Three small cutting blades swing freely under the disc of a robotic mower. They have to reach a circle of 110 mm radius when the disc spins at 3,000 rpm. Each hangs on a shoulder screw 85 mm from the disc's axis. The shoulder is 5.5 mm across and 1.3 mm long, and the head under it is 10 mm across. The disc turns either way, and changes direction to spread the wear. A blade that meets a stone should swing away and come back out. The housing over the disc has an inside radius of 113 mm, and its rim ends about 2 mm above the blades. They cut grass daily, wet as often as dry, and the owner replaces them with the screw. A machine leaves with one set, which makes 60,000 a year; spare sets come on top.

From the pivot to the cutting circle is 25 mm, and I leave 10 mm behind the pivot, so the blade is 35 mm long. It is 18 mm wide, and both long edges are ground at 20 degrees, because the disc turns both ways.

Thin means light. At 0.6 mm it weighs 2.6 g and pulls with 0.0026 x 0.0925 x 314² = 24 N at full speed. That holds it straight out into the grass, yet it can still fold back from a stone. Beside the hole the pull makes only about 4 MPa.

The hole is 5.8 mm, for a loose fit on the shoulder, and the shoulder leaves 0.7 mm of height, so juice and grit don't lock it.

Stainless 420 resists the wet and can be hardened, here to 52 HRC. It is blanked from strip while soft, then hardened and ground, the cheapest way for a part that is thrown away when blunt.

The part in build123d (millimetres):

```python
"""Blade. A razor with both long edges bevelled, so that it cuts either way round.

The origin is the middle of the pivot hole, at the blade's underside; x runs out from the disc's axis, z up.
"""

import math
from build123d import *

ADD, CUT = Mode.ADD, Mode.SUBTRACT
DRAFT = 1.0
BLADE_L, BLADE_W, BLADE_T, BLADE_EYE, BLADE_HOLE, BLADE_BEVEL, BLADE_LAND = 35, 18, 0.6, 10, 5.8, 20, 0.05


def whole(half):
    """A symmetrical outline from its half at positive x."""
    return [*half, *[(-x, y) for x, y in reversed(half) if x]]


def slope(degrees):
    return math.tan(math.radians(degrees))


def outline(points, radius=0, plane=Plane.XY):
    """A polygon with round corners, as a face on a plane."""
    face = Face(Wire.make_polygon([(*p, 0) for p in points]))
    face = face if face.normal_at().Z > 0 else Face(Wire.make_polygon([(*p, 0) for p in reversed(points)]))
    return plane * (face.fillet_2d(radius, face.vertices()) if radius else face)


def cone(d, z0, z1, draft=DRAFT, at=(0, 0)):
    """A pin, boss or hole that is d across at z0 and widens toward z1."""
    plane, high = Plane((*at, z0), z_dir=(0, 0, z1 - z0)), abs(z1 - z0)
    return Solid.make_cone(d / 2, d / 2 + high * slope(draft), high, plane) if draft else Solid.make_cylinder(d / 2, high, plane)


class Peg(BasePartObject):
    """A cone() as a feature."""

    def __init__(self, d, z0, z1, draft=DRAFT, mode=ADD):
        super().__init__(part=cone(d, z0, z1, draft), mode=mode)


run = (BLADE_T - BLADE_LAND) / slope(BLADE_BEVEL)
with BuildPart() as blade:
    extrude(outline(whole([(BLADE_W / 2, 0), (BLADE_W / 2, BLADE_LAND), (BLADE_W / 2 - run, BLADE_T)]), plane=Plane.YZ.offset(-BLADE_EYE)), BLADE_L)
    Peg(BLADE_HOLE, 0, BLADE_T, 0, mode=CUT)

result = blade.part
```
